In a floor-washing robot, clean water has to be spread along a turning mop roller. The roller has 21 mm radius and is 270 mm long. Above it is the flat roof of a housing in glass-filled PBT, 22 mm above the roller's axis. Water enters through a 1.4 mm hole in that roof, 16.5 mm ahead of the axis and 117 mm left of the robot's centre line when the mop is drawn in. The roller reaches 137.2 mm to the right of that line and 132.8 to the left; the housing's inside ends at 131.5 and 133.5. Screw lugs at both ends begin 21 mm ahead of the axis. The part must not leak at the roof or touch the pile. Annual need: 200,000.

The roof already closes one side, so this can be an open channel welded under it. It is moulded in the same glass-filled PBT as the housing, so that the two fuse. A rim that ended at its finished height would give a weld nothing to melt, and might leak. So the whole rim stands 0.8 mm higher; hot-plate welding melts that away.

The bar is 262 mm long and 6.8 mm wide, which clears the lugs by about 1 mm. It is moulded 5.2 mm high, and the welding jig stops it where it hangs 4.4 mm below the roof. At 16.5 mm from the axis, the pile's surface is 13 mm above the axis, so the jets open 4.6 mm above it. The bar's lower rear edge comes nearest to the pile, at only 1 mm.

Thirty-two holes of 0.6 mm, 8.2 mm apart, are formed by core pins through a 1.5 mm floor. The outer ones are 10 and 6 mm from the roller's ends, and the pile spreads the water that far.

Once welded, the channel is 3.8 x 2.9 mm, or 11 mm². About half of the 2.4 mm² melted off its two walls swells into it, which leaves some 10 mm², against 9 mm² for all jets together. As water enters near one end, how evenly the far jets run is still to be tested.

The part in CadQuery (millimetres):

```python
"""Jet bar. A channel under the housing's roof, placed as in the robot: x is forward, y is left of the centre line, z is up from the floor.
The roller's axis lies at x = -81, z = 21."""

import cadquery as cq

DRAFT = 1
THIN = 1.8
CARRIER_Z = (12, 44.8)
CARRIER_ROOF = CARRIER_Z[1] - THIN
JET_X = -64.5
JET_Y = 131
JETS = 32
JET_D = 0.6
MELT = 0.8  # extra height of the rim, which overlaps the roof here and melts away in welding


def draw(width, length, r, start, end):
    """Extrudes a rounded rectangle from one level to another; it narrows toward the end."""
    sketch = cq.Sketch().rect(width, length).vertices().fillet(r)
    return cq.Workplane("XY", origin=(JET_X, 0, start)).placeSketch(sketch).extrude(end - start, taper=DRAFT)


z, pitch = CARRIER_ROOF - 4.4, 2 * (JET_Y - 4) / (JETS - 1)
bar = draw(2 * 3.4, 2 * JET_Y, 2, CARRIER_ROOF + MELT, z)
channel = draw(2 * 1.9, 2 * (JET_Y - 1.5), 1, CARRIER_ROOF + MELT, z + 1.5)
jets = (
    cq.Workplane("XY", origin=(JET_X, 0, z))
    .rarray(1, pitch, 1, JETS)
    .circle(JET_D / 2)
    .extrude(2)
)

result = bar.cut(channel).cut(jets)
```
